A spraying drone's propeller has two folding blades. This hub carries them on the motor and lets them swing in their own plane.

- Motor: a flat face with four M4 threads at 31 x 18 mm. The shaft's head stands in the middle, 22.9 mm across and 2.5 mm high.
- Blades: each has a solid eye, 34 mm across and 13 mm thick, with a 12.1 mm steel-bushed bore. The pivots are 76 mm apart.
- With each eye go two 1 mm plastic washers and a disc spring 1.15 mm high as fitted; together they set the friction.
- A flat plate closes the stack on top, with an M6 bolt over each pivot.
- Each blade pulls outward with 4.1 kN at 3,200 rpm; the pair lifts 330 N and takes 15 N m.
- Loose blades must not swing round into the middle.
- Outdoors. 800 a year.

The blades' pull decides the hub. I give each eye a 12 mm post, made in one with the hub, so that the bush bears on a plain round surface and not on a bolt's thread. The pull acts 7.5 mm above the post's foot: 4.1 kN x 7.5 mm / 170 mm³ = 181 MPa, before the top plate helps. That repeats with every flight, so I choose 7075-T6 over the softer 6061.

A sharp corner at the post's foot would raise the stress there about 2.7 times, to 490 MPa. 7075-T6 yields at about 500 MPa, and a crack there can throw a blade. So the foot has a 1 mm radius, which keeps the peak to about 1.9 x 181 = 340 MPa, again before the top plate helps. The radius ends level with the top of the lower washer, clear of the bush. I ask the washers' designer for a 14.2 mm bore instead of 12.2 mm, so that the washer under each eye lies flat round the radius. All four get it, so that none can be mixed up.

The posts are 16.15 mm high, exactly the eye, two washers and the fitted spring. Tightening the M6 bolts clamps the plate on the posts, and the friction stays as the spring sets it.

A bar 22 mm wide and 10 mm high joins two round pads under the posts. Between them stands a hollow pillar that the blades stop on. The base is a 48 mm disc, with a 23 mm recess that centres the hub on the shaft's head. It is milled from plate in two set-ups.

CAD program (CadQuery, mm):

```python
"""Propeller hub. z runs up the motor's shaft, and the motor's flat face is at z = 74."""

import cadquery as cq

PITCH = {3: 0.5, 4: 0.7, 5: 0.8, 6: 1.0, 8: 1.25}  # ISO 261 coarse threads
CORE = {3: 2.5, 4: 3.3, 5: 4.2, 6: 5.0, 8: 6.8}

BELL_TOP = 74
SHAFT_HEAD = 23
BLADE_PIVOT = 38
HUB_TOP = 84
HUB_PAD = 30
ROOT_THICK = 13
WASHER = 1
JOURNAL_D = 12
JOURNAL_FOOT = 1  # radius at the post's foot, no higher than the washer round it
DISC_FITTED = 1.15
STRAP_Z = HUB_TOP + ROOT_THICK + 2 * WASHER + DISC_FITTED
HUB_SCREWS, HUB_SEAT = [(x, y) for x in (-15.5, 15.5) for y in (-9, 9)], 78
PIVOTS = [(0, BLADE_PIVOT), (0, -BLADE_PIVOT)]


def level(z):
    return cq.Workplane("XY", origin=(0, 0, z))


def turned(profile, y):
    """Revolves (radius, height) corners about the upright axis through (0, y)."""
    return cq.Workplane("XZ", origin=(0, y, 0)).polyline(profile).close().revolve(360, (0, 0), (0, 1))


journal = [
    (0, HUB_TOP),
    (JOURNAL_D / 2, HUB_TOP),
    (JOURNAL_D / 2, STRAP_Z - 0.3),
    (JOURNAL_D / 2 - 0.3, STRAP_Z),
    (0, STRAP_Z),
]

# M6, tapped 10 deep
core_r, core_end = CORE[6] / 2, STRAP_Z - 10 - 3 * PITCH[6]
tapped = [
    (0, STRAP_Z),
    (6 / 2, STRAP_Z),
    (6 / 2, STRAP_Z - 10),
    (core_r, STRAP_Z - 10),
    (core_r, core_end),
    (0, core_end - 0.6 * core_r),
]

hub = (
    level(BELL_TOP)
    .circle(48 / 2)
    .extrude(HUB_SEAT - BELL_TOP)
    .union(level(BELL_TOP).rect(22, 2 * BLADE_PIVOT).extrude(HUB_TOP - BELL_TOP))
    .union(level(BELL_TOP).pushPoints(PIVOTS).circle(HUB_PAD / 2).extrude(HUB_TOP - BELL_TOP))
)
hub = hub.edges("|Z").filter(lambda e: abs(abs(e.Center().x) - 11) < 0.01).fillet(3.3)

for _, y in PIVOTS:
    hub = hub.union(turned(journal, y))
hub = (
    hub.edges("%CIRCLE")
    .filter(lambda e: abs(e.radius() - JOURNAL_D / 2) < 0.01 and abs(e.Center().z - HUB_TOP) < 0.01)
    .fillet(JOURNAL_FOOT)
)

# the pillar that the blades stop on
pillar = level(HUB_TOP).rect(18, 38).extrude(STRAP_Z - HUB_TOP).edges("|Z").fillet(4)
pocket = level(HUB_SEAT + 2).rect(12, 32).extrude(STRAP_Z - HUB_SEAT - 2).edges("|Z").fillet(3.3)
hub = hub.union(pillar).cut(pocket)

hub = hub.cut(level(BELL_TOP).circle(SHAFT_HEAD / 2).extrude(3))  # pilot
hub = hub.cut(level(BELL_TOP).pushPoints(HUB_SCREWS).circle(4.5 / 2).extrude(HUB_SEAT - BELL_TOP))
for _, y in PIVOTS:
    hub = hub.cut(turned(tapped, y))

result = hub
```
